Please design the shaft of a 750 W motor that drives a vertical pump: 3,500 rpm, 2.5 N m, about 270 N pulling toward the pump. Heights start at the motor's mounting face and rise toward the fan.

- −40 to 0: coupling on a standard 19 mm end, key 6 × 6 × 16 centred at −29.
- 0 to 7: lip seal for 20 mm, fitted from the pump side.
- 10 to 24: 6204 bearing, fixed both ways on the shaft, with a 20 × 1.2 circlip on the seal's side.
- 60 to 140: rotor core, 25 mm bore, pressed on from the fan end. The air gap is only 0.35 mm.
- 171 to 181: 6201 bearing, pushed on from the fan end.
- 187: V-ring for 12 mm.
- 194 to 212: plastic fan, 11.87 mm bore with a flat 4.46 mm from the axis, then a 12 × 1 circlip.

It runs dry, indoors. We make 8,000 a year.

Torque hardly loads this shaft: 2.5 N m on 19 mm gives 2 MPa. Seats and running truth decide its shape, so it is C45 bar, turned, with both bearing seats ground in one holding to protect the 0.35 mm air gap.

The thickest part, 27 mm, lies between 24 and 60. One end is the shoulder for the 6204, the other the stop for the rotor core. From there the diameters only fall toward each end, so everything slides on from its own side.

The bearing seats are 20.01 and 12.01 mm, a light press. The core seat is 25.04 mm, which grips by 0.04 mm; a 20° cone at its fan end starts the core straight. A similar cone at height 0 opens the seal's lip. A 17 mm step stops the 6201.

The keyway is 3.5 mm deep, its floor 6 mm from the axis. The fan seat is 11.95 mm with a flat at 4.5 mm, so the hub grips and can't turn. Grooves take the two circlips.

CAD program (CadQuery, mm):

```python
"""Motor shaft."""

from math import radians, tan
import cadquery as cq

LEAD_IN = 1.5  # seals and press fits start on a 20 degree cone
LEAD_R = LEAD_IN * tan(radians(20))
CLIP_12, CLIP_20 = (11.5, 1, 3.3, 1.8, 1.7, 3.4, 3.3), (19, 1.2, 4, 2.6, 2, 4, 3.6)  # DIN 471
SHIELD_H = 17
DRIVE_BEARING_Z = 10
FAN_BEARING_Z = 154
DRIVE_BEARING, FAN_BEARING = (20, 28.6, 47, 14), (12, 18.4, 32, 10)  # 6204 and 6201
CORE_Z = 43
CORE_L = 80
ROTOR_BORE = 25
DRIVE_D = 19
DRIVE_L = 40
KEY_W = 6
KEY_L = 16
KEY_Z = -29
KEY_FLOOR = 6
FAN_Z = 194
FAN_HUB = 18
FAN_FLAT = 4.5
FAN_SEAT = 11.95


def revolved(points):
    return cq.Workplane("XZ").polyline(points).close().revolve(360, (0, 0), (0, 1))


def ring(bore, outside, length, z=0):
    return revolved([(bore / 2, z), (outside / 2, z), (outside / 2, z + length), (bore / 2, z + length)])


def motor_shaft_steps():
    """Each diameter and the height at which it ends, from the drive end."""
    core, bearing = SHIELD_H + CORE_Z, SHIELD_H + FAN_BEARING_Z
    return [(DRIVE_D, 0), (DRIVE_BEARING[0] + 0.01, DRIVE_BEARING_Z + DRIVE_BEARING[3]), (27, core), (ROTOR_BORE + 0.04, core + CORE_L),
            (17, bearing), (FAN_BEARING[0] + 0.01, bearing + FAN_BEARING[3]), (FAN_SEAT, FAN_Z + FAN_HUB + 4)]


MOTOR_GROOVES = (CLIP_20, DRIVE_BEARING_Z - CLIP_20[1] - 0.1), (CLIP_12, FAN_Z + FAN_HUB)

z = -DRIVE_L
profile = [(0, z)]
for d, end in motor_shaft_steps():
    profile += [(d / 2, z), (d / 2, end)]
    z = end
profile.append((0, z))
shaft = revolved(profile).faces("<Z or >Z").edges().chamfer(0.5)

seat, body = motor_shaft_steps()[3]
for r, z, way in (DRIVE_D / 2, 0, 1), (seat / 2 - LEAD_R, body, -1):  # lead-ins for lip seal and bearing, and for the rotor core
    shaft = shaft.cut(revolved([(r, z), (r + 2 * LEAD_R, z), (r + 2 * LEAD_R, z + 2 * way * LEAD_IN)]))
for (groove, t, *_), z in MOTOR_GROOVES:
    shaft = shaft.cut(ring(groove, groove + 2, t + 0.1, z))

keyway = (
    cq.Workplane("XZ", origin=(0, KEY_FLOOR, 0))
    .center(0, KEY_Z)
    .slot2D(KEY_L, KEY_W, 90)
    .extrude(-KEY_W)
)
fan_flat = cq.Workplane("XY", origin=(0, FAN_FLAT, FAN_Z)).box(20, 5, 30, centered=(True, False, False))

result = shaft.cut(keyway).cut(fan_flat)
```
